Please design the front end of a 60 mm servo motor. It carries the output bearing and bolts the motor to its machine. Distances run rearward from the mounting face.

- Machine: 60 mm square flange, 50 h7 pilot 3 high, four M4 on a 70 circle.
- Shaft: 15 mm, passing through; 14 from 1.5 in front of the mounting face.
- Bearing: 35 × 11, from 5 to 16, free to slide. A spring washer, 34.6 outside, fills the 2 mm before it.
- Stator shell: face at 19.5, bore about 55.05, outside a 59.4 circle with 3.2 radius lobes round the bolts. Windings inside reach 25.4 radius and come forward to 16.1, but only to 17.1 within 24 radius.
- Four M3 tie bolts at ±13.4 across, ±26.84 up; heads 5.5 × 3, below the mounting face.

Loads: 324 N radial at the bearing, 135 N from the washer, 3.8 N m of torque. It's hosed down at times; silicone seals the shell joint and the bolt heads. 50,000 a year.

At 50,000 a year a die casting in A380 gives flange, hub and ribs in one shot, and only fits, end faces and screw holes are machined. Turned end faces carry 0.5 mm of stock; outer walls have 1° of draft.

The bearing seat is turned to 35.01 so that the outer ring can slide, and its floor lies at 3 to leave the washer its 2 mm. The seat and the 55.02 spigot are cut from the rear, the pilot from the front, and both rear diameters are held within 0.03 of the pilot. The spigot is 2 high. The room inside it starts at 26 radius, narrows with its draft and still clears the windings by 0.3 or more.

A hub of 20.3 radius surrounds the bearing, and four 2.2 mm ribs tie it to the outer wall. The flange is 7 thick. Notches 4 deep sink the bolt heads 1 mm below the mounting face; behind them the lobes run on to the shell. A 28 mm seal seat, 4.5 deep, is turned into the pilot to H8, because water from the hose would otherwise run in through the 2 mm gap round the shaft. A rubber-covered seal, 15 × 28 × 4, is pressed down to its floor with the lip facing forward. The lip runs 2 in front of that floor, which is 1 behind the shaft's step to 14. The common 7 wide seal would stand 2.5 out of the pilot, so this one is moulded to order, as 50,000 a year allow. Its lip is greased, and its drag costs the motor a little torque.

The model, in CadQuery:

```python
"""Front bracket. The origin is the middle of the mounting face, with y up and z forward, so the brief's rearward distances are negative here."""

from math import acos, atan2, cos, hypot, pi, radians, sin, tan
import cadquery as cq

FRONT_SEAM = -19.5
FLANGE, FLANGE_T, FLANGE_CORNER = 60, 7, 5
BOLT_CIRCLE, BOLT_HOLE = 70, 4.5
PILOT_D, PILOT_H = 50, 3
RECESS_IN_R, RECESS_OUT_R, RECESS_DEPTH = 18.2, 23, 1.5
SEAL_SEAT_D, SEAL_FLOOR, SHAFT_HOLE = 28, -1.5, 19  # the seat is held to H8, for a shaft seal 15 x 28 x 4
NOTCH_W, NOTCH_DEPTH = 6.4, 4
BODY_R = 29.7
SCREW_X, SCREW_Y = 13.4, 26.5  # the middle of a lobe; its tie bolt lies a little further out
FRAME_CIRCLE = 60  # of the tie bolts, here called frame screws; leaves the shell a web of 0.8 inside each, which carries the shrink fit on the stator core
CREASE_ANGLE = 44
VALLEY_X, LOBE_EDGE_X = 8.6, 9.4
SWELL = 0.2  # the casting is this much fuller at its parting line
DRAFT, CORE_DRAFT = 1, 2.75
STOCK = 0.5  # on faces that are machined after casting
LEAD_IN = 0.4
M3_CLEAR = 3.4
CORE_D = 55
SPIGOT_H, ROOM_R = 2, 26
SPIGOT_OVER = 0.02  # over the shell's bore as turned, 55; the stator core, shrunk in, opens it to about 55.05, a close sliding fit
FRONT_BEARING = (15, 35, 11, 21.4)
SPRING_FLOOR = -3
SLIDING_PLAY = 0.01
FRONT_HUB_R, FRONT_HUB_END, FRONT_FLOOR = 20.3, -16, -2.8
RIB_T, RIB_BLEND, FRONT_RIB_END = 2.2, 0.8, -13
FRAME_SCREW_Y = ((FRAME_CIRCLE / 2) ** 2 - SCREW_X ** 2) ** 0.5
FRAME_SCREWS = [(sx * SCREW_X, sy * FRAME_SCREW_Y) for sy in (1, -1) for sx in (1, -1)]


def polar(r, angle):
    return r * cos(radians(angle)), r * sin(radians(angle))


def lean(height, angle=DRAFT):
    """How far a drafted wall moves over that height."""
    return height * tan(radians(angle))


def turned(points):
    """A round shape from its (radius, z) section; a third number rounds that corner."""
    corners = [p[:2] for p in points]
    section = cq.Sketch().polygon([*corners, corners[0]])
    for u, v, radius in (p for p in points if len(p) == 3):
        section = section.vertices(cq.NearestToPointSelector((u, v, 0))).fillet(radius).reset()
    return cq.Workplane("XZ").placeSketch(section).revolve(360, (0, 0, 0), (0, 1, 0))


def body_section(z=0, swell=0):
    """The outline of the lobed section of the body."""
    r = BODY_R + swell
    lobe_r = r - SCREW_Y
    crease = polar(r, CREASE_ANGLE)
    dx, dy = crease[0] - SCREW_X, crease[1] - SCREW_Y
    touch = atan2(dy, dx) + acos(lobe_r / hypot(dx, dy))
    flank = (SCREW_X + lobe_r * cos(touch), SCREW_Y + lobe_r * sin(touch))
    middle = (touch + pi / 2) / 2
    root, buried = (VALLEY_X - 1.2 - swell, SCREW_Y - 0.5), polar(r - 4, CREASE_ANGLE)
    plane = cq.Workplane("XY", origin=(0, 0, z))
    lobes = (
        plane.moveTo(SCREW_X, r)
        .lineTo(LOBE_EDGE_X - swell, r)
        .lineTo(*root)
        .lineTo(*buried)
        .lineTo(*crease)
        .lineTo(*flank)
        .threePointArc((SCREW_X + lobe_r * cos(middle), SCREW_Y + lobe_r * sin(middle)), (SCREW_X, r))
        .close()
        .extrude(-1)
        .edges(cq.NearestToPointSelector((LOBE_EDGE_X - swell, r, z - 0.5)))
        .fillet(1 + swell)
        .mirror("YZ", union=True)
        .mirror("XZ", union=True)
    )
    disc = cq.Workplane("XY", origin=(0, 0, z)).circle(r).extrude(-1)
    return disc.union(lobes).faces(">Z").wires().val()


def rib(angle, r0, r1, z0, z1):
    """A drafted radial rib from z0 up to its free edge at z1."""
    half, foot = RIB_T / 2, RIB_T / 2 + lean(abs(z1 - z0), CORE_DRAFT)
    return (
        cq.Workplane("YZ", origin=(r0, 0, 0))
        .polyline([(-foot, z0), (foot, z0), (half, z1), (-half, z1)])
        .close()
        .extrude(r1 - r0)
        .rotate((0, 0, 0), (0, 0, 1), angle)
    )


PILOT_CONTOUR = [(PILOT_D / 2 - LEAD_IN - STOCK, PILOT_H + STOCK), (PILOT_D / 2, PILOT_H - LEAD_IN), (PILOT_D / 2, 0), (FLANGE * 0.7, 0)]
SEAL_CONTOUR = [(SEAL_SEAT_D / 2 + LEAD_IN + STOCK, PILOT_H + STOCK), (SEAL_SEAT_D / 2, PILOT_H - LEAD_IN), (SEAL_SEAT_D / 2, SEAL_FLOOR),
                (SHAFT_HOLE / 2, SEAL_FLOOR), (SHAFT_HOLE / 2, SPRING_FLOOR - 2 * STOCK)]
FRONT_SEAT_R = (FRONT_BEARING[1] + SLIDING_PLAY) / 2
FRONT_SEAT_CONTOUR = [(FRONT_SEAT_R + LEAD_IN + STOCK, FRONT_HUB_END - STOCK), (FRONT_SEAT_R, FRONT_HUB_END + LEAD_IN), (FRONT_SEAT_R, SPRING_FLOOR), (SHAFT_HOLE / 2 - 1, SPRING_FLOOR)]


def spigot_contour(bore, face, way):
    r, tip = (bore + SPIGOT_OVER) / 2, face + way * SPIGOT_H
    return [(ROOM_R - 1, tip), (r - LEAD_IN, tip), (r, tip - way * LEAD_IN), (r, face), (BODY_R + 5, face)]


FRONT_SPIGOT_CONTOUR = spigot_contour(CORE_D, FRONT_SEAM, -1)


def beyond(contour, z):
    """What facing and turning take off: all between the contour and the level z."""
    return turned([*contour, (contour[-1][0], z), (contour[0][0], z)])


def within(contour):
    """What boring takes out: all between the contour and the axis."""
    return turned([*contour, (0, contour[-1][1]), (0, contour[0][1])])


def front_casting():
    """The front bracket as it leaves the die, which parts at the back of the flange."""
    face, mouth = FRONT_SEAM - STOCK, FRONT_SEAM - SPIGOT_H - STOCK
    seat_r, seal_r, hole_r = FRONT_SEAT_R - 0.35, SEAL_SEAT_D / 2 - 0.4, SHAFT_HOLE / 2 - STOCK
    casting = (
        cq.Workplane("XY", origin=(0, 0, -FLANGE_T))
        .placeSketch(cq.Sketch().rect(FLANGE, FLANGE).vertices().fillet(FLANGE_CORNER).reset())
        .extrude(FLANGE_T + STOCK, taper=DRAFT)
    )
    body_h = -FLANGE_T - face
    root = body_section(-FLANGE_T, SWELL)
    end = root.offset2D(-lean(body_h), "intersection")[0].translate(cq.Vector(0, 0, -body_h))
    casting = casting.union(cq.Workplane(obj=cq.Solid.makeLoft([root, end])))
    casting = casting.union(turned([(0, mouth), (CORE_D / 2 + STOCK - 0.15, mouth), (CORE_D / 2 + STOCK, face, 0.6), (BODY_R - 0.5, face), (0, face + 1)]))
    # pilot with its ring recess
    casting = casting.union(turned([
        (0, 0), (BODY_R - 2, STOCK), (PILOT_D / 2 + STOCK, STOCK, 0.6), (PILOT_D / 2 + STOCK - 0.15, PILOT_H), (RECESS_OUT_R + 0.15, PILOT_H, 0.4),
        (RECESS_OUT_R - 0.15, PILOT_H - RECESS_DEPTH, 0.8), (RECESS_IN_R + 0.15, PILOT_H - RECESS_DEPTH, 0.8), (RECESS_IN_R - 0.15, PILOT_H, 0.4), (0, PILOT_H)]))
    casting = casting.cut(within([(seal_r, PILOT_H), (seal_r - 0.25, SEAL_FLOOR + STOCK, 0.6), (hole_r, SEAL_FLOOR + STOCK), (hole_r - 0.2, SPRING_FLOOR - STOCK)]))
    # room for the end windings, bearing hub and ribs
    casting = casting.cut(within([
        (ROOM_R, mouth), (ROOM_R - lean(FRONT_FLOOR - mouth, CORE_DRAFT), FRONT_FLOOR, 1.2),
        (FRONT_HUB_R + lean(FRONT_FLOOR - FRONT_HUB_END, CORE_DRAFT), FRONT_FLOOR, 1.2), (FRONT_HUB_R, FRONT_HUB_END, 0.8), (seat_r, FRONT_HUB_END),
        (seat_r - lean(SPRING_FLOOR - FRONT_HUB_END, CORE_DRAFT), SPRING_FLOOR - STOCK, 0.8), (hole_r - 1, SPRING_FLOOR - STOCK)]))
    for angle in range(45, 360, 90):
        x, y = polar((FRONT_HUB_R + ROOM_R) / 2, angle)
        around_rib = cq.selectors.BoxSelector((x - 3.2, y - 3.2, FRONT_RIB_END - 0.5), (x + 3.2, y + 3.2, FRONT_FLOOR + 0.5))
        # all edges where the rib meets the casting, but not the two along its free edge
        casting = (
            casting.union(rib(angle, FRONT_HUB_R - 1, ROOM_R + 1, FRONT_FLOOR + 1, FRONT_RIB_END))
            .edges(around_rib)
            .filter(lambda e: e.geomType() != "LINE" or e.Center().z > FRONT_RIB_END + 0.5)
            .fillet(RIB_BLEND)
        )
    # notches for the heads of the frame screws
    notch_h = NOTCH_DEPTH + 2 * STOCK
    wider = 2 * lean(notch_h, 2)
    notch = (
        cq.Workplane("XY", origin=(0, 0, -NOTCH_DEPTH))
        .slot2D(6 + NOTCH_W, NOTCH_W, 90)
        .workplane(offset=notch_h)
        .slot2D(6 + NOTCH_W + wider, NOTCH_W + wider, 90)
        .loft()
        .faces("<Z")
        .edges()
        .fillet(0.5)
    )
    for x, y in FRAME_SCREWS:
        casting = casting.cut(notch.translate((x, y + (3 if y > 0 else -3), 0)))
    return casting


result = (
    front_casting()
    .cut(beyond(PILOT_CONTOUR, PILOT_H + 1))
    .cut(within(SEAL_CONTOUR))
    .cut(beyond(FRONT_SPIGOT_CONTOUR, FRONT_SEAM - SPIGOT_H - 1))
    .cut(within(FRONT_SEAT_CONTOUR))
    .copyWorkplane(cq.Workplane("XY", origin=(0, 0, PILOT_H + 1)))
    .polarArray(BOLT_CIRCLE / 2, 45, 360, 4)
    .hole(BOLT_HOLE)
    .pushPoints(FRAME_SCREWS)
    .hole(M3_CLEAR)
)
```
